Our cart is top-heavy and needs at least 10 kg hung under its base, as low as is sensible. The datum is the column's axis at the base's underside, 185 above the floor. Six M8 screws on a 70 circle, the first on +x, come up through your part and the 15 mm base into the column's foot. The base has two 4.5 locating holes at (0, ±35). Spilled liquid runs down the column and leaves through a 20 bore on the axis, so don't block it. The castors swivel at x = ±186, y = -173 and +199 (y to the back), and wheels and pedals sweep 113 round each. Leave 120 clear above the floor, screw heads included. We build ten carts a year.

Steel packs the mass into little height, and a plain disc needs only a plasma cut, drilling, and a reamer for the two dowel holes. At 220 x 40 it weighs 11.7 kg.

The nearest swivel is 254 from the axis, so the rim stays 31 outside the castors' sweep. A 280 disc would leave only 1. The underside is 145 above the floor, and 137 remains under the 8 mm screw heads.

The column's own screws hold it through 9 mm holes, and its weight adds only 19 N to each. Two 4 mm dowels, pressed 5 deep into the top, locate the base while the screws go in. A 20 hole in the middle carries on the drain. The edges are deburred and the disc is painted black.

The part in FreeCAD (millimetres):

```python
"""Ballast. The column's six foot screws draw it against the base; the column drains through its middle.
The origin is the middle of the disc's underside, 40 below the datum; its top, at z = 40, meets the base."""

import math
import FreeCAD as App
import Part
from FreeCAD import Vector

DOWEL_PRESS = 0.02
PIN_D = 4
PIN_L = 10
BALLAST_D, BALLAST_T = 220, 40  # steel counterweight under the base, clear of the castors' sweep
FOOT_BORE = 20
FOOT_SCREWS = 6
FOOT_PCD = 70
CLEARANCE = {3: 3.4, 4: 4.5, 5: 5.5, 6: 6.6, 8: 9, 10: 11}


def ring(diameter, count, first=0):
    """Points evenly spaced on a pitch circle."""
    turns = [math.radians(first + 360 * k / count) for k in range(count)]
    return [(diameter / 2 * math.cos(t), diameter / 2 * math.sin(t)) for t in turns]


def hole(diameter, depth, x=0, y=0):
    """The cutter for a hole down from the top face."""
    return Part.makeCylinder(diameter / 2, depth, Vector(x, y, BALLAST_T - depth))


BALLAST_PINS = ring(FOOT_PCD, 2, 90)

ballast = Part.makeCylinder(BALLAST_D / 2, BALLAST_T)
holes = [hole(FOOT_BORE, BALLAST_T)]
holes += [hole(CLEARANCE[8], BALLAST_T, x, y) for x, y in ring(FOOT_PCD, FOOT_SCREWS)]
holes += [hole(PIN_D - DOWEL_PRESS, PIN_L / 2, x, y) for x, y in BALLAST_PINS]

result = ballast.cut(holes)
Part.show(result)
```
